We need a hollow, non-turning column for the middle of a swivelling tabletop robot, 20,000 a year. Zero height is the top of the lower bearing and its support.

- Below: the support has screw lugs whose inner flanks leave a 33.6 mm circle. Four 2.9 mm screws pass at radius 20.3 mm, at 45, 135, 240 and 300°; a locating hole, 3.2 mm at its upper end, lies at 90°. The column also holds down the bearing's 50 mm bore inner ring.
- Around it: three steel plates, 12 mm in all, start at 3 mm height. Their 24.5 mm bore has a flat 10.9 mm from the axis at 0°. A gear follows up to 23.5 mm, bore 23.4 mm, flat at 10.67 mm. Both must be clocked.
- Top: a 20 x 32 x 7 mm bearing, from 24.5 mm up, arrives from above already fixed in a heavy deck.
- Inside: a slip ring, 12.4 mm across and 19.5 mm long, enters from below, its top at 29 mm. Its 5 mm rotor points up, into a fork that turns above the column, from 32.5 mm up.

Tilting puts about 65 N sideways on the top bearing.

One piece has to join flange, column and slip ring housing, so I mould it in PA6-GF30. The 65 N acts about 25 mm above the flange: 1.6 N m on a tube of roughly 23.5 by 17 mm, about 2 MPa.

The 3 mm flange, 54 mm across, covers the bearing's inner ring. A short pilot and a 2.95 mm peg below it centre and clock the shaft. A flat along the column lets plates and gear go on at one angle only.

The deck comes down blind, so the top bearing is gripped only on the lower 4 mm of its seat. Above that the shaft is 0.15 to 0.2 mm smaller in radius and ends in a chamfer, which guides the bearing before it bites.

The bore widens downward so that the core can leave. Six inner ribs with small crush ribs hold the slip ring against a neck, whose 11 mm hole passes the rotor.

The part in build123d (millimetres):

```python
"""Fixed shaft. It stands upright as in the brief, whose zero height is z = 25 here."""

import math
from build123d import *

rib_t = 1.4
draft = 0.6
clear_d = 3.3
crush_rib_r = 0.45  # a seat has its bearing's size, and ribs that still grip when it is moulded at its loosest
stack_screw_r, stack_angles, stack_peg_angle = 20.3, (45, 135, 240, 300), 90  # uneven, so that the stack goes together one way only
low_bearing, low_bearing_z = (50, 65, 7), 18  # 6810
top_bearing, top_bearing_z = (20, 32, 7), 49.5  # 6804
shaft_d, shaft_flat, shaft_bore_d, shaft_flange_t = 23, 10.5, 11, 3
top_grip = 4
slip_d = 12.4
slip_top_z = 54


def polar(r, angle):
    return r * math.cos(math.radians(angle)), r * math.sin(math.radians(angle))


def ring_of(r, count, first=0):
    return [polar(r, first + 360 * k / count) for k in range(count)]


slope = math.tan(math.radians(draft))
low_top_z = low_bearing_z + low_bearing[2]
ballast_z = low_top_z + shaft_flange_t
stack_screws = [polar(stack_screw_r, angle) for angle in stack_angles]
stack_peg = polar(stack_screw_r, stack_peg_angle)


def turn(points, mode=Mode.ADD, on=Plane.XY):
    """Revolves a half section of (r, z) points about the plane's normal."""
    with BuildSketch(Plane(on.origin, on.x_dir, -on.y_dir)) as half:
        Polygon(*points, align=None)
    revolve(half.sketch, Axis(on.origin, on.z_dir), mode=mode)


def boss(spots, d, root, tip, mode=Mode.ADD, on=Plane.XY):
    """Drafted round posts, d across at their tips. Subtracted, they are cored wells."""
    radii = (d / 2 + abs(tip - root) * slope, d / 2)
    with Locations(*[on.location * Pos(x, y, (root + tip) / 2) for x, y in spots]):
        Cone(*(radii if tip > root else radii[::-1]), abs(tip - root), mode=mode)


def bore(spots, d, start, end, on=Plane.XY, mode=Mode.SUBTRACT):
    """Straight holes."""
    with Locations(*[on.location * Pos(x, y, (start + end) / 2) for x, y in spots]):
        Cylinder(d / 2, abs(end - start), mode=mode)


def peg(spots, d, root, tip, lead=0.4, on=Plane.XY):
    """Posts with a chamfer at their tips."""
    way = 1 if tip > root else -1
    boss(spots, d, root, tip - way * lead, on=on)
    with Locations(*[on.location * Pos(x, y, tip - way * lead / 2) for x, y in spots]):
        Cone(*(d / 2, d / 2 - lead)[::way], lead)


def pad(spots, size, root, tip, r=0, angle=0, mode=Mode.ADD, on=Plane.XY, taper=draft):
    """Drafted blocks, of that size at their roots. Subtracted, they are pockets and windows."""
    way = 1 if tip > root else -1
    with BuildSketch(Plane(on.offset(root).origin, on.x_dir, on.z_dir * way)) as outline:
        with Locations(*[(x, y * way) for x, y in spots]):
            RectangleRounded(*size, r, rotation=angle * way) if r else Rectangle(*size, rotation=angle * way)
    extrude(outline.sketch, abs(tip - root), taper=taper, mode=mode)


def spokes(angles, inner, outer, root, tip):
    """Radial ribs."""
    for angle in angles:
        pad([polar((inner + outer) / 2, angle)], (outer - inner, rib_t), root, tip, angle=angle)


def crush_ribs(spots, root, tip, on=Plane.XY):
    """Round ribs along a seat, each with a lead-in at its tip."""
    way = 1 if tip > root else -1
    bore(spots, 2 * crush_rib_r, root, tip - way, on, Mode.ADD)
    with Locations(*[on.location * Pos(x, y, tip - way / 2) for x, y in spots]):
        Cone(*(crush_rib_r, crush_rib_r - 0.2)[::way], 1)


def crush(d):
    """How far a rib stands out of a seat of that size."""
    return 0.1 if d < 40 else 0.15


def on_shaft(d, count):
    return ring_of(d / 2 + crush(d) - crush_rib_r, count, 180 / count)


def in_bore(d, count):
    return ring_of(d / 2 - crush(d) + crush_rib_r, count, 180 / count)


with BuildPart() as part:
    seat, top = top_bearing[0] / 2, top_bearing_z + top_bearing[2] + 0.5  # bore of a 6804 bearing
    r, mouth, flange, pilot = shaft_d / 2, shaft_bore_d / 2, low_bearing[0] / 2 + 2, stack_screw_r - 3.6
    grip_z = top_bearing_z + top_grip
    turn([(9.6, low_top_z), (flange, low_top_z), (flange, ballast_z), (r + 0.25, ballast_z), (r, top_bearing_z), (seat, top_bearing_z), (seat, grip_z), (seat - 0.15, grip_z + 0.4), (seat - 0.2, top - 0.7), (seat - 0.9, top),
          (mouth + 0.8, top), (mouth, top - 0.8), (mouth, slip_top_z), (7.6, slip_top_z), (8.55, low_top_z + 1.5)])
    turn([(pilot - 1.6, low_top_z), (pilot, low_top_z), (pilot, low_top_z - 1), (pilot - 0.4, low_top_z - 1.5), (pilot - 1.6, low_top_z - 1.5)])
    crush_ribs(on_shaft(top_bearing[0], 8), top_bearing_z, grip_z)
    peg([stack_peg], clear_d - 0.35, low_top_z, low_top_z - 3)
    # ribs that hold the slip ring against the neck
    spokes(range(30, 360, 60), slip_d / 2 + 0.05, 8.6, slip_top_z, slip_top_z - 12)
    crush_ribs(in_bore(slip_d, 6), slip_top_z, slip_top_z - 11.5)
    # the flat clocks the ballast and the gear
    pad([(shaft_flat + 2.5, 0)], (5.2, 20), top, ballast_z, mode=Mode.SUBTRACT)
    bore(stack_screws, clear_d, low_top_z, ballast_z)

result = part.part
```
